- Job: ties the lower and upper torso of a walking robot together, above its two batteries.
- Datum: the torso's upright axis, x to the left and y to the back, and the battery tops as height 0. Nothing may touch the batteries; cables cross 27 mm up.
- Front and back: lower sheets stand at 84 mm, with M4 screws at x = -70, 0 and 70, 4.5 mm up.
- Sides: sheets at 84 mm, M4 screws 4.5 mm up, at y = -72 and -10 on the left and 72 and 10 on the right.
- Upper sheets: inner faces 57 mm before and behind the axis, lower edges 8.5 mm up, M4 screws at x = -60, 0 and 60, 14.5 mm up.
- Five leads up to 7 mm thick pass down the middle, side by side from x = -20 to 21.
- Load: the robot hangs from the upper sheets, 590 N at most.
- Dry indoor use; 50 a year.

The upper sheets stand 27 mm inside the lower ones, so this piece has to carry the hanging load across that step. I mill it from 20 mm 6061 plate: an 8 mm plate, 168 mm square, with two ribs 7 mm thick and 12 mm high for the upper sheets' screws. Ribs cut from the solid save brackets and joints.

Windows on both sides of each rib take out weight. The outer ones leave about 60 mm of plate across the step, the inner ones only 36 mm. The thin lower sheets give like hinges, so the bending runs on undiminished from rib to rib, and the 36 mm count. Half the load on each side gives 295 x 27 = 8.0 N m, and 8,000 / (36 x 8² / 6) = 20.8 MPa, which leaves plenty for a jerk on the chains.

The outer windows stop short of x = 0 and 70, so the 12 mm deep edge threads stay in solid metal. A 48 x 10 mm slot passes the leads. The edge holes are drilled in a jig, since they lie on four sides.

CAD program (CadQuery, mm):

```python
"""Pack roof. z = 0 is the plate's top face, 8.5 mm above the battery tops."""

import cadquery as cq

FRAME_X = 84
FRAME_Y = 84
FRAME_PLATE = 8
SHELF_SLOT = (48, 10)
EDGE_SCREWS = (-70, 0, 70)
ROOF_WINDOWS = (((66, 34), (38, 30)), ((54, 15), (35, 69)))  # size, place
FLANK_SHELF_SCREWS = (-72, -10)
FLANK_THREAD = 8
CHEST_Y = 57
CHEST_FOOT_SCREWS = (-60, 60)


def rounded(x, y, radius):
    return cq.Sketch().rect(x, y).vertices().fillet(radius)


def facing(y, way):
    """A workplane across y that is drawn on in x and z; its normal points forward (-1) or back (1, where x is mirrored)."""
    return cq.Workplane(cq.Plane(origin=(0, y, 0), xDir=(-way, 0, 0), normal=(0, way, 0)))


def flank(way):
    """A side of the frame. The two are alike, turned about the waist's axis."""
    return cq.Workplane(cq.Plane(origin=(way * FRAME_X, 0, 0), xDir=(0, way, 0), normal=(way, 0, 0)))


ROOF_FLANK = [(y, -FRAME_PLATE / 2) for y in FLANK_SHELF_SCREWS]
TOP = cq.Workplane("XY")

# The plate over the batteries, top face at z = 0. The leads pass through its slot.
plate = (
    cq.Workplane("XY")
    .placeSketch(rounded(2 * FRAME_X, 2 * FRAME_Y, 4))
    .extrude(-FRAME_PLATE)
)
for size, (x, y) in ROOF_WINDOWS:
    plate = (
        plate.copyWorkplane(TOP)
        .rarray(2 * x, 2 * y, 2, 2)
        .placeSketch(rounded(*size, 7))
        .cutBlind(-FRAME_PLATE)
    )
plate = plate.copyWorkplane(TOP).placeSketch(rounded(*SHELF_SLOT, 3.5)).cutBlind(-FRAME_PLATE)

# ribs that the upper sheets are screwed to
plate = (
    plate.copyWorkplane(TOP)
    .pushPoints([(0, -(CHEST_Y - 3.5)), (0, CHEST_Y - 3.5)])
    .placeSketch(rounded(2 * FRAME_X - 12, 7, 2))
    .extrude(12)
)

for way in (-1, 1):
    plate = plate.copyWorkplane(flank(way)).pushPoints(ROOF_FLANK).hole(4, FLANK_THREAD)
    # M4 holes in the front and back edges of a plate that lies between two sheets.
    plate = (
        plate.copyWorkplane(facing(way * FRAME_Y, way))
        .pushPoints([(-way * x, -FRAME_PLATE / 2) for x in EDGE_SCREWS])
        .hole(4, 12)
    )
    plate = (
        plate.copyWorkplane(facing(way * CHEST_Y, way))
        .pushPoints([(x, 6) for x in CHEST_FOOT_SCREWS + (0,)])
        .hole(4, 7)
    )

result = plate
```
